A floor toy for cats carries four C cells in its underside. This part closes the bay; 100,000 are needed a year. Datum: centre of the opening, outer face of the base; z points into the toy, y to the screw. Sizes in mm.

- Recess 113.5 x 59.5, 2 deep, with a ledge all round. The bay inside it is 109 x 54.6.
- At x = ±35.5 on the -y edge, windows 15 wide and 3 high open above the base's 2 mm floor and run 2.7 past the edge.
- At y = 36, a 12.6 pocket, joined to the recess by a channel 10.5 wide, holds a screw boss whose face is at z = 4.2. The screw is 2.6 x 8, head 4.9 x 2.2.
- Cells, 26.2 across, lie along x at y = ±13.3. Their undersides are at z = 3.0.
- Contact plates at x = ±54 end at z = 4.3 and must not slip out.
- The cells weigh 2.6 N. Nothing may stand below the outer face.
- Opening must need a tool.

The door has to lie flush, carry the cells and trap the contacts with a single screw. I mould it in ABS as a 2 mm plate, 113 x 59 mm, with 0.25 mm of gap all round.

Two tabs on one edge hook 2.25 mm over the base's floor. They sit 0.2 mm above the plate's inner face, so the door can tilt in. They overhang open space, so the mould can rise under them and needs no slide.

Opposite, a 10 mm ear reaches the screw. Its column stands on the boss's face, so tightening doesn't bend the plate. The head sinks 2.4 mm, below the surface, with 1.8 mm of plastic under it.

A grid of ribs 0.9 mm high ends 0.1 mm below the cells. It stiffens the plate and carries them without thick sections. A taller rib at each end stops 0.1 mm short of the contact plates and keeps them in their slots.

CAD program (FreeCAD, mm):

```python
"""Battery door. The brief's datum lies at (0, 58, 3) here; the axes point the same way."""

import math
import FreeCAD as App
import Part
from FreeCAD import Vector

WALL = 2.0  # the door's plate, as thick as the base's floor
CLEAR_D = 2.9
RIM_Z = 3
WELL_D = 5.9
FLOOR_Z = RIM_Z + WALL
BAY_Y = 58
BAY_W = 54.6
DOOR_L = 113
DOOR_W = 59
EAR_Y, EAR_D, EAR_TOP, EAR_SINK = 94, 10.0, 7.2, 2.4
TAB_X, TAB_W, TAB_REACH, TAB_T, TAB_LIFT = 35.5, 14, 2.5, 1.5, 0.2
GRID_PITCH_X, GRID_PITCH_Y, GRID_L, GRID_H, GRID_RIB = 12.5, 9.5, 94, 0.9, 1.2
GRID_ROWS, GRID_COLUMNS = 4, 7
CONTACT_X = 54.2
CONTACT_LOW = 7.3


def tan(angle):
    return math.tan(math.radians(angle))


def boss(x, y, d, root, tip, draft):
    """A round feature along z, d across at its root and drafted toward its tip."""
    height = tip - root
    return Part.makeCone(d / 2, d / 2 - height * tan(draft), height, Vector(x, y, root))


def plain(x, y, d, z0, z1):
    """A pin, a pin hole or a low round step, without draft."""
    return Part.makeCylinder(d / 2, z1 - z0, Vector(x, y, z0))


def block(x, y, length, width, z0, z1):
    """A low pad or a window, without draft."""
    return Part.makeBox(length, width, z1 - z0, Vector(x - length / 2, y - width / 2, z0))


def ear_outline(z):
    r = EAR_D / 2
    y0 = BAY_Y + DOOR_W / 2 - 1
    right, left = Vector(r, EAR_Y, z), Vector(-r, EAR_Y, z)
    sides = Part.makePolygon([left, Vector(-r, y0, z), Vector(r, y0, z), right])
    arc = Part.Arc(right, Vector(0, EAR_Y + r, z), left).toShape()
    return Part.Face(Part.Wire(sides.Edges + [arc]))


plate = block(0, BAY_Y, DOOR_L, DOOR_W, RIM_Z, FLOOR_Z)
corners = [e for e in plate.Edges if e.BoundBox.ZLength > WALL / 2]
plate = plate.makeFillet(0.5, corners)

parts = [
    ear_outline(RIM_Z).extrude(Vector(0, 0, WALL)),
    boss(0, EAR_Y, EAR_D - 0.4, FLOOR_Z, EAR_TOP, 2),
]

# the grid bears the cells
for i in range(GRID_ROWS):
    y = BAY_Y + (i - (GRID_ROWS - 1) / 2) * GRID_PITCH_Y
    parts.append(block(0, y, GRID_L, GRID_RIB, FLOOR_Z, FLOOR_Z + GRID_H))
for i in range(GRID_COLUMNS):
    x = (i - (GRID_COLUMNS - 1) / 2) * GRID_PITCH_X
    parts.append(block(x, BAY_Y, GRID_RIB, (GRID_ROWS - 1) * GRID_PITCH_Y, FLOOR_Z, FLOOR_Z + GRID_H))

for side in (-1, 1):
    # these keep the contacts in their slots
    parts.append(block(side * (CONTACT_X - 0.6), BAY_Y, 1.2, BAY_W - 6, FLOOR_Z, CONTACT_LOW - 0.1))

for side in (-1, 1):
    x, y = side * TAB_X, BAY_Y - DOOR_W / 2
    parts.append(block(x, y + 1, TAB_W, 2, FLOOR_Z, FLOOR_Z + TAB_LIFT + TAB_T))
    parts.append(block(x, y - TAB_REACH / 2, TAB_W, TAB_REACH, FLOOR_Z + TAB_LIFT, FLOOR_Z + TAB_LIFT + TAB_T))

door = plate.multiFuse(parts)
door = door.cut(boss(0, EAR_Y, WELL_D, RIM_Z, RIM_Z + EAR_SINK, 2))
door = door.cut(plain(0, EAR_Y, CLEAR_D, RIM_Z, EAR_TOP))

result = door.removeSplitter()
Part.show(result)
```
